- Output of a robot's wrist joint: links its gear to the next link. 28 N m peak, 4,500 a year.
- Datum: seam with the next link, z toward the gear.
- Next link: 75 mm body, recess 71.4 mm wide, 6 deep. Eight M3 hexagon screws stay in it, on a 62 circle at 36° spacing, 0° and 180° empty; washers 6 × 0.5. A radial M3 screw at 0°, z = −3.2, fixes the angle, and grease is filled through its hole.
- Gear ring: 50 outside, seat at z = 7.4, eight M3 × 20 screws on a 44 circle, O-ring 36.8 × 0.8.
- The fixed housing ends at z = 6.5; a spanner needs 4.5 mm below it. A PTFE slide ring, 69 inside, 72 outside and 2.6 high, carries the stretched rubber flat ring that covers this gap.
- Lip seal: 20 outside, 3 wide, at the gear seat.
- On the axis: a pressed cable tube, 9.96 outside and 8 inside, and a bonded wire bush, 10 outside and 3 long, at z = −6.

The seats here are concentric, so the flange is turned, from 7075-T6 bar, with the screw features milled afterwards.

The next link's screws can't come out, so eight 7 mm holes pass their washers and 3.4 mm slots take over with a 12° twist. The washers lie in seats 0.5 mm deep. The rim's top is at z = 2, which leaves the full 4.5 mm for the spanner. A shallow groove in the rim centres the PTFE ring.

A 71.28 mm spigot bears on the recess floor. On the gear side a 54 mm hub holds the gear ring in a 50.04 mm pilot, 2 mm deep. Its screws come from the other side through a 10 mm web, with their heads sunk.

The alignment thread's 2.5 mm drill runs on inward and meets an upright 3 mm hole at radius 16. That lies inside the O-ring, so grease reaches the gear and stays there. The cable tube is pressed into a 9.92 mm bore over 6 mm.

The model, in build123d:

```python
"""Small output flange."""

import math
from functools import cache
from build123d import *

WRIST_STEP = 94.65
PITCH = {2: 0.4, 3: 0.5, 4: 0.7, 6: 1, 8: 1.25}  # ISO 261 coarse threads
CLEAR = {2: 2.4, 3: 3.4, 4: 4.5, 6: 6.6, 8: 8.5}  # clearance holes
LEAD_IN = 0.5  # chamfer of bores and spigots
EDGE = 0.3  # broken edge
SLIP, BOND, GRIP = 0.04, 0.06, 0.02  # on the diameter: play of a spigot, gap of a bonded seat; on the radius: interference of the pressed cable tube
RECESS, RECESS_PLAY = 6, 0.12  # depth of the recess that takes a flange's spigot, and its play on the diameter
SEAM_RELIEF = 0.2  # a flange bears only on the recess's floor, under its screws; its shoulder stands this far off the rim
ALIGN_Z = 3.2
ALIGN_THREAD = 5.5
GREASE_D = 3 - PITCH[3]  # the alignment screw's tap drill runs on as the grease channel, to an upright outlet under the gear
O_RING_DEPTH = 0.75
O_RING_WIDTH = 1.35
RING_T = 1.5
RING_PLAY, SEAT_OVER = 0.1, 0.8  # the slide ring closes on its groove's inner wall, with this play outside; a washer's seat is this much wider than its keyhole
RING_LIP = 1.6
RING_LEDGE = 0.8
LAND = 1  # between the front bearing and its seal
STAR_Z = 5.4
STAR_T = 1
SHIM_T = 1
LINING_T = 0.5
BOARD_POST = 10
PLATE_POST = 15
BOARD_T = 1.6
DISC_Z, DISC_T = 5, 0.5  # code disc above the board
BUSH_WALL, BUSH_L = 1, 3  # wire bush in the output flange; its bore is the cable tube's, so that the plugs pass
MAGNET_T = 2
MAGNET_GAP = 0.4
HEAD_T = 2.5


class Large:
    """Base, shoulder and elbow. Origin in the middle of the T, z toward the cap, x toward the port."""

    name = "Large"
    r, out, port = 58, 65.35, 70.5  # barrel and port radius; output seam and port seam from the origin
    rim, gap = 2.5, 4  # bright rim of the output flange; spanner gap under the flat ring
    bend = 58.85  # barrel and port flow together as two pipe bends of this radius
    mouth_z, slant = 38, 22  # the slanted rim under the cap
    cap_top, cap_dome, cap_edge, cap_r = 66.5, 700, 11, 57.8
    cap_tip, cap_taper, cap_lean = 6, 3, 2  # the crown falls toward the deep side and the wall leans away from it
    panels, notch = [], 12  # the screws' pockets run out through the cap's edge
    spigot_r, hub_r, head_sink_d = 56, 45, 8  # output flange, and its counterbores for the spline screws
    screw, screw_r, screw_places, screw_l = 4, 50.5, 12, 16  # coupling: the two places in line with the barrel stay empty
    screw_af, screw_head, washer_d, washer_t = 7, 2.8, 8, 0.8
    keyhole_d, twist, outlet_d, outlet_r = 8.8, 9, 4, 31  # the grease channel's outlet lies inside the O-ring
    port_room_r, port_room_x, boss_r = 55.3, 20, 3.5
    # strain wave set, size 25
    gear_r, gear_z, brim_t, race_h, race_r = 55, -22, 3.3, 18.7, 44
    spline_r, spline_z, spline_h, teeth_r = 42.5, -56, 10, 31.5
    gear_screws, gear_screw_r, gear_screw_l = 12, 51, 30
    spline_screws, spline_screw_r, spline_screw_l, web_t = 16, 38.5, 30, 11
    brim_ring, spline_ring = (92, 1.5), (68, 1)  # O-rings, bore and cord, inside both screw circles
    # frameless motor 85 x 13
    stator_r, stack_z, stack_h, winding_h, stator_bore_r, stator_rim, rotor_bore_r = 42.5, -6, 13, 5.5, 31.5, 2.2, 25.5
    # shaft, bearings 6805, lip seals and cable tube
    bore_d, nose_d, cam_d, track_d, journal_d, shoulder_d, brake_d, tube_d = 13, 20, 22, 24, 25, 28, 20, 12
    bearing, bearing_d, bearing_w, inner_ring_d, land_d = "6805", 37, 7, 28.8, 30
    seal_d, nose_seal_d, seal_w = 32, 26, 4
    preload, preload_newtons = (36.6, 31, 0.4, 1.7), 50  # wave washers: outside, inside, sheet, fitted height; force of each
    # The star slips at 2 N m (1.5 to 2.6 over the tolerances): the loaded shoulder asks 1.05 at most, and the gear bears 2.8 for a moment.
    clutch, clutch_newtons, clutch_washers = (28, 20.3, 0.3, 1.2), 70, 3  # each is pressed in by 1 mm
    shim_d, flat = 28, 1
    clip_t, clip_groove_d, clip_lug, clip_back = 1.2, 19, 4, 2.6  # DIN 471
    # inside of the housing
    boss_z, web_z, floor_z, wall_r = -29.5, -17.5, -15, 53.4
    ribs = [way * (52.5 + 15 * k) for way in (1, -1) for k in (0, 1, 2, 3, 4, 5, 8)]
    carrier_z, carrier_t, carrier_r, carrier_x, carrier_y, carrier_lip = 17, 5, 53, 47, 45.5, 1.5
    carrier_screws, carrier_screw_r, tie_y = (30, 150, 210, 330), 49.5, 19
    posts, post_r, cap_posts, cap_post = (50, 130, 230, 310), 48, (50, 310), 10
    pin_angle, pin_r, arm_w, arm_blend = 150, 38, 13, 10  # the star's arms taper from this width on the axis
    sinks = (0, 180)
    board_r, board_x, board_y, board_hole_r = 52.5, 45.5, 41.5, 14.5
    disc_r, disc_lines, reader_angle = 25, 1024, 180
    magnet_r, magnet_bore_r, head_angle = 19.5, 10, 240
    relief = (10, 9, 13, 4.8, 3)  # strain relief: hole, across its flats, head, head's height, bundle
    sight_d, key_angle = 14, 255  # sight hole over the encoders; where a key reaches the hubs
    # The two power sockets have one row and two, so that their leads can't be swapped round the fuse.
    sockets = {"port power": ("Nano4 row", 38, 13, 180), "tube power": ("Nano4", 38, -12.5, 180), "port bus": ("PH2", 37, 23, 90), "tube bus": ("GH2", 37, -23, 90),
               "motor": ("MR30", 38, 0, 90), "encoder": ("SH4", -40, -23, 60)}
    # wiring: how far the wires pass the board's flat, where the link wires do, and free lengths
    lead_gap, fork_y, motor_wire, motor_lead, encoder_lead, tie_lead, port_leads, tube_leads = 4, 10, "AWG16 PTFE", (25, 44), 35, 23, (44, 28), (53, 60)
    # The gear is rated for its life at 2000 rpm, and may average 108 N m. Lifting the level arm with its payload asks 106 N m and 11 A,
    # which leads, plug and bridge bear without end; holding it asks 1.05 N m of the motor at most. At 11 A the gap pads take 7 of the board's 9 W:
    # with 60 C in the joint the switches reach 94 C, the bus plugs and the cans 82 C, and the thermistor beside the switches reads 78 C.
    rated, peak, motor_torque, phase_amps, fuse_amps = 67, 150, 1.4, 11, 8


class Small:
    """The three wrist joints; the names mean what they do in Large."""

    name = "Small"
    r, out = 37.5, 48.4
    port = WRIST_STEP - out
    rim, gap = 2, 4.5
    bend = 39.5
    mouth_z, slant = 26.5, 20
    cap_top, cap_dome, cap_edge, cap_r = 56.5, 400, 8, 37.7
    cap_tip, cap_taper, cap_lean = 0, 1.5, 0
    panels, notch = [(140, 14, 43), (180, 9, 50)], 0  # raised panels on the cap's deep side: angle, width, top
    spigot_r, hub_r, head_sink_d = 35.7, 27, 6.5
    screw, screw_r, screw_places, screw_l = 3, 31, 10, 14
    screw_af, screw_head, washer_d, washer_t = 5.5, 2, 6, 0.5
    keyhole_d, twist, outlet_d, outlet_r = 7, 12, 3, 16
    port_room_r, port_room_x, boss_r = 33.8, 20, 3.2
    # strain wave set, size 14
    gear_r, gear_z, brim_t, race_h, race_r = 35, -17.5, 2.4, 14.1, 26.5
    spline_r, spline_z, spline_h, teeth_r = 25, -41, 6, 18
    gear_screws, gear_screw_r, gear_screw_l = 8, 32, 25
    spline_screws, spline_screw_r, spline_screw_l, web_t = 8, 22, 20, 10
    brim_ring, spline_ring = (57, 1), (36.8, 0.8)
    # frameless motor 50 x 14
    stator_r, stack_z, stack_h, winding_h, stator_bore_r, stator_rim, rotor_bore_r = 25, -9.5, 14, 4, 17.5, 1.6, 13
    # shaft, bearings 6803, lip seals and cable tube
    bore_d, nose_d, cam_d, track_d, journal_d, shoulder_d, brake_d, tube_d = 11.2, 14, 14.5, 16, 17, 19.4, 15, 10
    bearing, bearing_d, bearing_w, inner_ring_d, land_d = "6803", 26, 5, 19.9, 21
    seal_d, nose_seal_d, seal_w = 24, 20, 3
    preload, preload_newtons = (25.6, 21.4, 0.3, 1.4), 40
    clutch, clutch_newtons, clutch_washers = (22, 15.2, 0.25, 1), 45, 1
    shim_d, flat = 21, 0.6
    clip_t, clip_groove_d, clip_lug, clip_back = 1, 14.3, 3.6, 2.2
    # inside of the housing
    boss_z, web_z, floor_z, wall_r = -25, -14.5, -11.5, 34
    ribs = [90, 180, 270]
    carrier_z, carrier_t, carrier_r, carrier_x, carrier_y, carrier_lip = 11, 4.5, 33.6, 28, 32, 1.2
    carrier_screws, carrier_screw_r, tie_y = (45, 135, 225, 315), 30.5, 15.5
    posts, post_r, cap_posts, cap_post = (60, 180, 300), 30, (60, 180, 300), 6
    pin_angle, pin_r, arm_w, arm_blend = 225, 20.5, 7, 5
    sinks = ()
    board_r, board_x, board_y, board_hole_r = 33.8, 29.5, 33, 12
    disc_r, disc_lines, reader_angle = 15, 580, 115
    magnet_r, magnet_bore_r, head_angle = 14.5, 6.5, 280
    relief = (8, 7.3, 11, 3.6, 2)
    sight_d, key_angle = 10, 195
    sockets = {"port power": ("Nano4", 21.5, 11.2, 180), "tube power": ("Nano2", 24.5, -11.5, 0), "port bus": ("PH2", 20.5, 18.8, 0), "tube bus": ("GH2", 17.2, -12.5, 90),
               "motor": ("VH3", 21.5, 0, 90), "encoder": ("SH4", 0, -29, 0)}
    lead_gap, fork_y, motor_wire, motor_lead, encoder_lead, tie_lead, port_leads, tube_leads = 2.9, 7, "AWG22 silicone", (23, 39), 18, 23, (32, 26), (38, 36)
    # The gear may average 11 N m, which is 5 kg at 85 from the tool face; the payload falls as it lies further out.
    rated, peak, motor_torque, phase_amps, fuse_amps = 7.8, 28, 0.42, 2.2, 2


for j in (Large, Small):  # heights that follow from the sizes above
    j.end_z = -j.out + j.rim + j.gap
    j.well_z = j.rim - j.washer_t  # the coupling screws' washers lie sunk in the flange, so a spanner has the whole gap
    j.slide_h = j.washer_t + j.gap - RING_LIP - RING_LEDGE
    j.race_z = j.gear_z - j.brim_t - j.race_h
    j.seat_z = j.spline_z + j.out  # the circular spline's seat, from the output seam
    j.cam_z, j.cam_top = j.spline_z + 1, j.spline_z + j.spline_h + 3
    j.front_z = j.boss_z + j.seal_w + LAND
    j.deck_z = j.carrier_z + j.carrier_t
    j.rear_z = j.deck_z - j.carrier_lip - j.preload[3] - j.bearing_w
    j.clutch_z = j.deck_z + STAR_Z - LINING_T - SHIM_T
    j.clip_z = j.deck_z + STAR_Z + STAR_T + LINING_T + 2 * SHIM_T + j.clutch[3] + (j.clutch_washers - 1) * j.clutch[2]
    j.board_z = j.deck_z + BOARD_POST
    j.board_top = j.board_z + BOARD_T
    j.disc_z = j.board_top + DISC_Z
    j.shaft_top = j.disc_z + DISC_T
    j.plate_z = j.board_top + PLATE_POST
    j.magnet_z = j.plate_z - HEAD_T - MAGNET_GAP - MAGNET_T
    j.tube_z = j.spline_z - j.web_t + 1
    j.bush_z = -j.out - RECESS
    j.tube_l = j.magnet_z + MAGNET_T - j.tube_z
    j.ground_d = j.tube_d - SLIP  # the cable tube is ground under the steady bush's bore, so that it runs free, warm too
    j.screw_angles = [360 * k / j.screw_places for k in range(j.screw_places) if k % (j.screw_places // 2)]
    j.gear_angles, j.spline_angles = ([360 * (k + 0.5) / count for k in range(count)] for count in (j.gear_screws, j.spline_screws))
    j.shank_l = j.screw_l - j.washer_t  # below the captive washer
    j.thread_l = j.shank_l - RECESS - j.well_z + 1.5 * PITCH[j.screw] + 0.1
DOWN = (Align.CENTER, Align.CENTER, Align.MAX)
FLIP = Rot(180, 0, 0)


def polar(r, angle):
    return r * math.cos(math.radians(angle)), r * math.sin(math.radians(angle))


def around(r, angles, z=0):
    return [Rot(0, 0, a) * Pos(r, 0, z) for a in angles]


def chamfered(profile):
    """The corners of a turned profile; a third number at a corner is its chamfer."""
    points = []
    for k, corner in enumerate(profile):
        if len(corner) == 2:
            points.append(corner)
            continue
        for other in (profile[k - 1], profile[(k + 1) % len(profile)]):
            share = corner[2] / math.dist(corner[:2], other[:2])
            points.append(tuple(c + (o - c) * share for c, o in zip(corner[:2], other)))
    return points


def half_section(profile, rounds=(), radius=1):
    """The sketch of a profile of (radius, z), to revolve about z."""
    with BuildSketch(Plane.XZ) as sketch:
        Polygon(*chamfered(profile), align=None)
        if rounds:
            fillet([sketch.vertices().sort_by_distance((*p, 0))[0] for p in rounds], radius)
    return sketch.sketch


def band(inner, outer, low, high):
    return [(inner, low), (outer, low), (outer, high), (inner, high)]


def drill_depth(d, thread):
    return thread + 2.5 * PITCH[d]


def tapped_hole(d, thread):
    """A blind tapped hole, down from the current locations."""
    Cylinder(d / 2, thread, align=DOWN, mode=Mode.SUBTRACT)
    Cylinder((d - PITCH[d]) / 2, drill_depth(d, thread), align=DOWN, mode=Mode.SUBTRACT)


def radial(r, z, angle=0):
    """A place on a round wall, with z pointing outward."""
    return Rot(0, 0, angle) * Pos(r, 0, z) * Rot(0, 90, 0)


def coupling_spigot(j):
    return [(j.spigot_r - RECESS_PLAY / 2, -RECESS, LEAD_IN), (j.spigot_r - RECESS_PLAY / 2, SEAM_RELIEF), (j.r, SEAM_RELIEF, EDGE)]


def alignment_thread(j):
    with Locations(radial(j.spigot_r, -ALIGN_Z)):
        tapped_hole(3, ALIGN_THREAD)


def washer_seats(j):
    with BuildSketch(Plane.XY.offset(j.well_z)) as sketch:
        with Locations(*around(0, j.screw_angles)):
            SlotArc(Edge.make_circle(j.screw_r, start_angle=0, end_angle=j.twist), j.keyhole_d + SEAT_OVER)
    return sketch.sketch


def spline_groove(j):
    """Inner and outer radius, floor and top of the O-ring's groove in the output flange."""
    bore, cord = j.spline_ring
    return bore / 2, bore / 2 + O_RING_WIDTH * cord, j.seat_z - O_RING_DEPTH * cord, j.seat_z


def keyholes(j):
    with BuildSketch(Plane.XY.offset(-RECESS)) as sketch:
        with Locations(*around(0, j.screw_angles)):
            SlotArc(Edge.make_circle(j.screw_r, start_angle=0, end_angle=j.twist), CLEAR[j.screw])
            with Locations(polar(j.screw_r, j.twist)):
                Circle(j.keyhole_d / 2)
    return sketch.sketch


def flange_profile(j):
    """Origin on the seam, z toward the gear."""
    seal, bore, liner = j.seat_z - j.seal_w, j.tube_d / 2 - 1, j.tube_d / 2 - 1 + BUSH_WALL + BOND / 2
    pilot, tube, stop = j.spline_r + SLIP / 2, j.ground_d / 2 - GRIP, j.tube_z + j.out
    return [(bore, BUSH_L - RECESS), (liner, BUSH_L - RECESS), (liner, -RECESS, EDGE), *coupling_spigot(j), (j.r, j.rim, EDGE),
            (j.hub_r, j.rim), (j.hub_r, j.seat_z + 2, EDGE),
            (pilot, j.seat_z + 2, LEAD_IN), (pilot, j.seat_z), (j.nose_seal_d / 2, j.seat_z, LEAD_IN), (j.nose_seal_d / 2, seal),
            (tube, seal, EDGE), (tube, stop), (bore, stop)]


def slide_groove(j):
    """Its inner wall stands between the washers' seats: it centres the slide ring, and bears the flat ring's pull."""
    return j.r - 2 * RING_T, j.r - RING_T + RING_PLAY, j.well_z, j.rim


def grease_holes(j):
    """The radial channel and its upright outlet: mouth, diameter and depth of each."""
    return [(radial(j.spigot_r, -ALIGN_Z), GREASE_D, j.spigot_r - j.outlet_r - j.outlet_d / 3),
            (Pos(j.outlet_r, 0, j.seat_z), j.outlet_d, j.seat_z + ALIGN_Z + GREASE_D / 2 + 0.1)]


def output_flange(j):
    with BuildPart() as flange:
        revolve(half_section(flange_profile(j)), Axis.Z)
        for groove in (slide_groove, spline_groove):
            revolve(half_section(band(*groove(j))), Axis.Z, mode=Mode.SUBTRACT)
        extrude(washer_seats(j), amount=j.washer_t, mode=Mode.SUBTRACT)
        extrude(keyholes(j), amount=RECESS + j.rim, mode=Mode.SUBTRACT)
        with Locations(*[at * FLIP for at in around(j.spline_screw_r, j.spline_angles, -RECESS)]):
            CounterBoreHole(CLEAR[j.screw] / 2, j.head_sink_d / 2, RECESS + j.seat_z - j.web_t)
        alignment_thread(j)
        for at, d, deep in grease_holes(j):
            with Locations(at):
                Cylinder(d / 2, deep, align=DOWN, mode=Mode.SUBTRACT)
    return flange.part


@cache
def make_small_output_flange():
    return output_flange(Small)


result = make_small_output_flange()
```
